A submersible's main battery stands in an oil-filled box that hangs between two rails by runners on its long sides. This is one of those sides.

Datum: the top of the box's floor, middle of its length.
- Inside stands a row of five cells, 990 mm long and 560 mm high. They need 11 mm at each end for packing and 60 mm above for terminals and leads.
- The end walls, 12.7 mm thick, fit between the two sides.
- The lid is held by M6 screws from above, seven along this side at 150 mm pitch about the middle.
- A runner pad, 800 mm long, is welded outside. The rail carries it 55 mm out from this wall's outer face.
- Load: a 1.7 t box at 2 g, 16.7 kN on each side.
- Oil inside and seawater outside, at equal pressure. Must be oil-tight.
- Four a year.

Because oil balances the sea, the wall has only the battery's weight to carry. That hangs off-centre, though, and twists the wall.

With 12.7 mm plate the load acts 61.4 mm from mid-wall: 16.7 kN × 61.4 mm = 1.03 kN m. Over the pad's 800 mm that bends the plate at 48 MPa at most. The figure must stay low, since welding softens 6061-T6 near every seam. Aluminium keeps a box of this size light, and welded seams make it tight.

The outline follows from the contents: 990 + 22 + two end walls gives 1,037.4 mm, and 560 + 60 gives 620 mm. It is cut from flat plate with square corners for welding.

The lid's seven M6 threads go straight into the top edge, 14 mm deep. The thickness leaves over 3 mm of metal on each side of them, so no flange is needed.

CAD program (FreeCAD, mm):

```python
"""Box side, drawn lying flat: x runs along the box, y up from the top of its floor, z through the plate."""

import math
import FreeCAD as App
import Part
from FreeCAD import Vector


def tan(angle):
    return math.tan(math.radians(angle))


UNION = 14
POWER_STUD = 26
GLAND_STUD = 25
FINE_PITCH = {UNION: 1.5, POWER_STUD: 1.5, GLAND_STUD: 1.5}
PITCH = {3: 0.5, 4: 0.7, 5: 0.8, 6: 1, 8: 1.25, 10: 1.5, 12: 1.75, 16: 2, 20: 2.5, 24: 3, **FINE_PITCH}
T13 = 12.7


def tapped(d, at, along, depth):
    """A blind thread, with its tap drill three pitches deeper."""
    core, end = round(d - PITCH[d], 1) / 2, depth + 3 * PITCH[d]
    thread = Part.makeCylinder(d / 2, depth, at, along)
    drill = Part.makeCylinder(core, end - depth, at + along * depth, along)
    tip = Part.makeCone(core, 0, core / tan(59), at + along * end, along)
    return thread.multiFuse([drill, tip])


CELL = (198, 400, 560)
CELL_ROWS = 5
CELL_GAP = 11
HEADROOM = 60
BOX_LENGTH = CELL_ROWS * CELL[0] + 2 * (CELL_GAP + T13)
BOX_HEIGHT = T13 + CELL[2] + HEADROOM
LID_SCREW_XS = range(-450, 451, 150)
length = BOX_LENGTH
screws = LID_SCREW_XS

height = BOX_HEIGHT - T13

plate = Part.makeBox(length, height, T13, Vector(-length / 2, 0, 0))
holes = [tapped(6, Vector(x, height, T13 / 2), Vector(0, -1, 0), 14) for x in screws]

result = plate.cut(holes)
Part.show(result)
```
